Hand lever for a bench stapler, 200 a year. Datum: its pivot, a 6 mm pin between two cheeks whose inner faces are 36.6 mm apart; x runs forward along the lever, z up from it.

- An 8 mm cross pin at x 66.5, z -4 presses on the ram. Ram and head, 20 mm wide, work between the lever's sides.
- The grip's socket is 35.6 mm wide, from z -10.3 to 11.3, and ends at x 196.5. An M4 screw at x 178 holds it from below.
- A nut on the head limits the lever's depth to 35 mm below the axis.
- Two 5 mm stop pins stand 5 mm inside the cheeks, 35 mm behind the pivot and 45 mm below it, measured level. They must stop the lever at 36° above level; it works down to 12° below.

Design for 300 N at the grip's end, x 254.

The ram has to pass between the lever's sides, so a channel open at the bottom is the natural form. I bend it from 2 mm S235, laser cut, with the pivot holes drilled in line in a jig, and powder coat it. At 35 mm wide it has 0.8 mm to each cheek.

The sides are deepest, 39 mm, round the two pins, and reach 28 mm below the axis. Toward the grip they taper to 21 mm to fit its socket. There, at x 138, the section is weakest: 300 x 116 = 34.8 N m on about 436 mm³ gives 80 MPa, a third of the steel's yield.

The top ends 5 mm behind the pivot. Only the sides run on, to a tail at x -57, whose lower edge lands on the stop pins at 36°.

A 7.1 mm hole in the top, at x 178, takes a pressed-in threaded standoff for the grip's screw, since 2 mm sheet holds too little thread.

The part in OpenSCAD (millimetres):

```openscad
// Lever.

$fn = 96;
eps = 0.01;

LEVER_PIVOT = [-68, 93];
PIN_D = 6;
LEVER_T = 2;
LEVER_HALF = 17.5;
LEVER_UP = 11;
LEVER_LOW = -28;
LEVER_TIP = -10;
LEVER_END = 196;
LEVER_ANGLE = 35;
LEVER_LIFT = 1;
STOP_PIN = [-103, 48];  // the lever's tail lands on these
STOP_PIN_D = 5;
PUSH_PIN = [66.5, -4];
PUSH_D = 8;
GRIP_SCREW = 178;
STANDOFF_D = 7.1;

function unit(v) = v / norm(v);
function xy(c) = [c[0], c[1]];

// Points of an arc of radius r that rounds corner p between its neighbours a and b.
function arc(a, p, b, r) =
    let (
        u = unit(a - p),
        v = unit(b - p),
        h = acos(u * v) / 2,
        centre = p + unit(u + v) * r / sin(h),
        first = p + u * r / tan(h) - centre,
        start = atan2(first[1], first[0]),
        sweep = sign(cross(-u, v)) * (180 - 2 * h),
        n = ceil($fn * abs(sweep) / 360)
    )
    [for (i = [0:n]) centre + r * [cos(start + sweep * i / n), sin(start + sweep * i / n)]];

// A polygon; a third number rounds that corner.
module outline(corners) {
    n = len(corners);
    polygon([
        for (i = [0:n - 1])
            let (c = corners[i])
            each len(c) > 2
                ? arc(xy(corners[(i + n - 1) % n]), xy(c), xy(corners[(i + 1) % n]), c[2])
                : [c]
    ]);
}

// A bar along the lever with its two upper edges rounded; it runs over at the ends and below.
module channel(half, top, r, over) {
    translate([-57 - over, 0, 0])
        rotate([90, 0, 90])
            linear_extrude(LEVER_END + 57 + 2 * over)
                hull() {
                    translate([-half, LEVER_LOW - over])
                        square([2 * half, top - r - LEVER_LOW + over]);
                    for (side = [-1, 1])
                        translate([side * (half - r), top - r])
                            circle(r);
                }
}

// A hole across the lever, at a point of its side view.
module cross_hole(at, d) {
    translate([at[0], 0, at[1]])
        rotate([90, 0, 0])
            cylinder(d = d, h = 2 * (LEVER_HALF + eps), center = true);
}

angle = LEVER_ANGLE + LEVER_LIFT;
stop = STOP_PIN - LEVER_PIVOT;
tail = stop[1] * cos(angle) - stop[0] * sin(angle) + STOP_PIN_D / 2;

side = [
    [-45, LEVER_LOW, 2], [91, LEVER_LOW, 5], [138, LEVER_TIP, 5], [LEVER_END, LEVER_TIP], [LEVER_END, LEVER_UP],
    [-5, LEVER_UP], [-5, LEVER_UP - 2 * LEVER_T], [-57, tail + 4, 2], [-57, tail, 1], [-50, tail, 2]
];

module lever() {
    difference() {
        intersection() {
            difference() {
                channel(LEVER_HALF, LEVER_UP, 2 * LEVER_T, 1);
                channel(LEVER_HALF - LEVER_T, LEVER_UP - LEVER_T, LEVER_T, 2);
            }
            rotate([90, 0, 0])
                linear_extrude(2 * (LEVER_HALF + eps), center = true)
                    outline(side);
        }
        cross_hole([0, 0], PIN_D);
        cross_hole(PUSH_PIN, PUSH_D);
        translate([GRIP_SCREW, 0, 0])
            cylinder(d = STANDOFF_D, h = LEVER_UP + eps);
    }
}

lever();
```
